This beam closes the rear of a gantry roof made of 50 mm square members and stands on two corner posts 3,090 mm apart. Measured from its middle, two rail beams join its front face at 350 mm each side, each bringing 200 N of dead weight and up to 320 N from a travelling hoist, under which the beam may sag 10 mm at most; the hoist's rubber buffer strikes the front face, and a switch senses the top. Two cables, 8 and 4 mm thick, arrive from behind and must pass into the hollow left side beam, which meets this one at the corner; a push-in rubber bush with an 18 mm bore, made for a 20 mm hole, lines their way in; steam rises from below, and 20 are needed a year.

Sag decides the wall. For 50 × 50 × 3 tube, I = (50⁴ − 44⁴)/12 = 208,500 mm⁴, and two loads of 320 N placed 1,195 mm from the posts bend it by about 9 mm with hinged ends. A 2 mm wall would give more than 12 mm. The stress, dead weight included, is near 80 MPa.

Stainless 304 stands the steam unpainted. The beam is sawn from tube to 3,140 mm over its long side, with a 45° mitre at each end, so the roof's corners close without caps and the bores of neighbouring beams connect.

That connection serves the cables. A single 20 mm hole is drilled in the rear face, 25 mm from the left end and at half height, on the side beam's axis. Cables go straight through it into that beam, and the rubber bush keeps them off the hole's cut edge. The front and top faces stay plain for the buffer and the switch.

CAD program (CadQuery, mm):

```python
"""Roof rear beam, drawn turned half round: its rear face looks to -y, and its left end is at +x.

The origin is under the middle of the beam.
"""

import cadquery as cq

FRAME_TUBE = (40, 40, 2)
GANTRY_TUBE = (50, 50, 2)
ROOF_TUBE = (50, 50, 3)
FRAME = FRAME_TUBE[0]
GANTRY = GANTRY_TUBE[0]
BAYS, BAY = 4, 760
LENGTH = BAYS * BAY + FRAME
DECK_OVER = 30
ROOF_LENGTH = LENGTH + 2 * DECK_OVER


def rounded(width, height, radius, length, centre_z):
    """Bar along X with round corners, centred on x = 0."""
    return (
        cq.Workplane("YZ", origin=(-length / 2, 0, centre_z))
        .rect(width, height)
        .extrude(length)
        .edges("|X")
        .fillet(radius)
    )


def mitred_beam(section, length):
    """Tube along X about the origin, lying on z = 0. Mitres at both ends shorten its +y side."""
    width, height, wall = section
    tube = rounded(width, height, wall + 1, length, height / 2).cut(
        rounded(width - 2 * wall, height - 2 * wall, 1, length, height / 2)
    )
    middle = (length - width) / 2  # half length at y = 0
    between_mitres = (
        cq.Workplane("XY")
        .polyline([
            (-middle - width, -width),
            (middle + width, -width),
            (middle - width, width),
            (-middle + width, width),
        ])
        .close()
        .extrude(2 * height, both=True)
    )
    return tube.intersect(between_mitres)


BEAM_ENTRY = 20

# way in for the pendant's cable
cable_entry = (
    cq.Workplane("XZ", origin=((ROOF_LENGTH - GANTRY) / 2, -GANTRY / 2, GANTRY / 2))
    .circle(BEAM_ENTRY / 2)
    .extrude(-ROOF_TUBE[2])
)

result = mitred_beam(ROOF_TUBE, ROOF_LENGTH).cut(cable_entry)
```
